- Houses one wheel's three-stage gear train in an indoor robot; greased for life. Eight a year.
- Datum: the joint face with a flat side plate, and the wheel axle. Shafts lie in line at 0, 45, 81 and 108 mm (motor).
- Gear tips: 74, 59.2 and 44.4 mm across, on the first three shafts. The train reaches 22.5 mm deep.
- Inner bearings start 24 mm deep: 28 x 8 mm on the axle, 19 x 6 mm on both layshafts.
- Motor face 34 mm deep: 13 mm boss, two M3 screws 25 mm apart.
- On the back: an encoder pickup (M3 at -35, ±9) and its cover (M3 at 18, ±31). The axle passes through to them.
- Two layshaft bearings can't pass the gears, so they are pressed on inside the case with up to 1.5 kN. Their balls bear only 0.9 kN; the inner ring is 11.5 mm across.
- Load on the inner axle bearing: 180 N from the robot's weight and up to 80 N from the gear teeth.
- Floor clearance: at most 55 mm below the axle.

Shaft spacing and squareness decide how the gears run, so I mill the case from solid 6061. Outline, cavity and all bearing seats are cut from the joint side in one set-up.

The outline tapers from a 49 mm radius round the axle to 32 mm round the motor. Inside a 10 mm wall, the largest gear keeps 2 mm of clearance. The wall takes six M4 threads and two 4 mm dowels, which locate the side plate.

The cavity is 24 mm deep and the floor 10 mm. The axle's seat takes 8.3 mm of that, 0.3 mm of it end play, and leaves a 1.7 mm lip behind the outer ring.

Behind each layshaft seat a 14 mm hole goes right through. An 11 mm post can then back the inner ring while the bearing is pressed on, so the force never crosses the balls. A push-in cap closes each hole afterwards.

The part in FreeCAD (millimetres):

```python
"""Gear case."""

import FreeCAD as App
import Part
from FreeCAD import Vector
from math import asin, cos, degrees, radians, sin, tan

LEFT, RIGHT = -1, 1
SIDES = (LEFT, RIGHT)
Z = Vector(0, 0, 1)


def polar(r, angle, centre=(0, 0)):
    return centre[0] + r * cos(radians(angle)), centre[1] + r * sin(radians(angle))


def paired(*points):
    """Each point on the left, then on the right."""
    return [(x, side * y) for side in SIDES for x, y in points]


PITCH = {3: 0.5, 4: 0.7, 5: 0.8, 6: 1, 8: 1.25}
CORE = {3: 2.5, 4: 3.3, 5: 4.2, 6: 5, 8: 6.8}
CLEAR = {3: 3.4, 4: 4.5, 5: 5.5, 6: 6.6, 8: 9}
LEAD_IN = 0.5
PINION_TEETH = 18
GEAR_TEETH = 72
MODULE_1, MODULE_2, MODULE_3 = 0.6, 0.8, 1  # three stages of 4:1 give 64:1
SLOW_X = MODULE_3 * (PINION_TEETH + GEAR_TEETH) / 2
FAST_X = SLOW_X + MODULE_2 * (PINION_TEETH + GEAR_TEETH) / 2
MOTOR_X = FAST_X + MODULE_1 * (PINION_TEETH + GEAR_TEETH) / 2
CASE_R, CASE_END_R, CASE_WALL, CASE_DEPTH, CASE_H = 49, 32, 10, 24, 34
MOTOR_BOSS = 13
MOTOR_SCREWS = paired((MOTOR_X, 12.5))
AXLE_BEARING = 28
AXLE_BEARING_W = 8
AXLE_PASS = 25
LAY_BEARING = 19
LAY_BEARING_W = 6
LAY_RELIEF = 15
LAY_AXES = [(SLOW_X, 0), (FAST_X, 0)]
ANVIL_HOLE = 14
END_PLAY = 0.3
PICKUP_SCREWS = paired((-35, 9))
HOOD_SCREWS = paired((18, 31))
CASE_TAPER = degrees(asin((CASE_R - CASE_END_R) / MOTOR_X))
CASE_SCREWS = paired(polar(CASE_R - CASE_WALL / 2, 135), *[polar(CASE_R - CASE_WALL / 2 - s * sin(radians(CASE_TAPER)), 90 - CASE_TAPER, (s, 0)) for s in (30, 100)])
CASE_DOWEL_D, CASE_DOWELS = 4, [(CASE_WALL / 2 - CASE_R, 0), (MOTOR_X + CASE_END_R - CASE_WALL / 2, 0)]


def rod(d, z0, z1, centres=((0, 0),)):
    return [Part.makeCylinder(d / 2, abs(z1 - z0), Vector(x, y, min(z0, z1))) for x, y in centres]


def holes(d, points, along, depth, tip=False):
    """Holes that enter at the points; with tip they end in a drill's point of 118 degrees."""
    tools = []
    for p in points:
        tools.append(Part.makeCylinder(d / 2, depth, p, along))
        if tip:
            tools.append(Part.makeCone(d / 2, 0, d / 2 / tan(radians(59)), p + along * depth, along))
    return tools


def tapped(size, points, along, depth):
    """Blind threads, drilled three pitches deeper."""
    return (holes(size, points, along, depth)
            + holes(CORE[size], points, along, depth + 3 * PITCH[size], tip=True))


def level(points, z):
    return [Vector(x, y, z) for x, y in points]


def mouth(d, centre, z, way, c=LEAD_IN):
    """The lead-in of a bore that opens at z and runs the given way."""
    return [Part.makeCone(d / 2 + c, d / 2, c, Vector(*centre, z), Z * way)]


def case_outline(inset=0):
    big, small, a = CASE_R - inset, CASE_END_R - inset, 90 - CASE_TAPER
    big_top, big_low = Vector(*polar(big, a), 0), Vector(*polar(big, -a), 0)
    small_top = Vector(*polar(small, a, (MOTOR_X, 0)), 0)
    small_low = Vector(*polar(small, -a, (MOTOR_X, 0)), 0)
    return Part.Face(Part.Wire([
        Part.Arc(big_top, Vector(-big, 0, 0), big_low).toShape(),
        Part.LineSegment(big_low, small_low).toShape(),
        Part.Arc(small_low, Vector(MOTOR_X + small, 0, 0), small_top).toShape(),
        Part.LineSegment(small_top, big_top).toShape(),
    ]))


CASE_TAP, DOWEL_DEPTH = 10, 8

floor = -CASE_DEPTH
part = case_outline().extrude(Vector(0, 0, -CASE_H))
cuts = [case_outline(CASE_WALL).extrude(Vector(0, 0, -CASE_DEPTH))]
cuts += rod(AXLE_PASS, 0, -CASE_H)
cuts += rod(AXLE_BEARING, 0, floor - AXLE_BEARING_W - END_PLAY)
cuts += mouth(AXLE_BEARING, (0, 0), floor, -1)
for centre in LAY_AXES:
    cuts += rod(LAY_BEARING, 0, floor - LAY_BEARING_W, [centre])
    cuts += rod(LAY_RELIEF, 0, floor - LAY_BEARING_W - 1, [centre])
    cuts += mouth(LAY_BEARING, centre, floor, -1)
    cuts += rod(ANVIL_HOLE, 0, -CASE_H, [centre])
    cuts += mouth(ANVIL_HOLE, centre, -CASE_H, 1)
cuts += rod(MOTOR_BOSS + 0.03, 0, -CASE_H, [(MOTOR_X, 0)])
cuts += mouth(MOTOR_BOSS + 0.03, (MOTOR_X, 0), -CASE_H, 1)
cuts += rod(CLEAR[3], floor, -CASE_H, MOTOR_SCREWS)
cuts += rod(3, floor, -CASE_H, PICKUP_SCREWS + HOOD_SCREWS)
cuts += tapped(4, level(CASE_SCREWS, 0), Z * -1, CASE_TAP)
cuts += holes(CASE_DOWEL_D - 0.02, level(CASE_DOWELS, 0), Z * -1, DOWEL_DEPTH)
cuts += holes(CASE_DOWEL_D - 0.2, level(CASE_DOWELS, 0), Z * -1, DOWEL_DEPTH + 2, tip=True)
for tool in cuts:
    part = part.cut(tool)

result = part.removeSplitter()
Part.show(result)
```
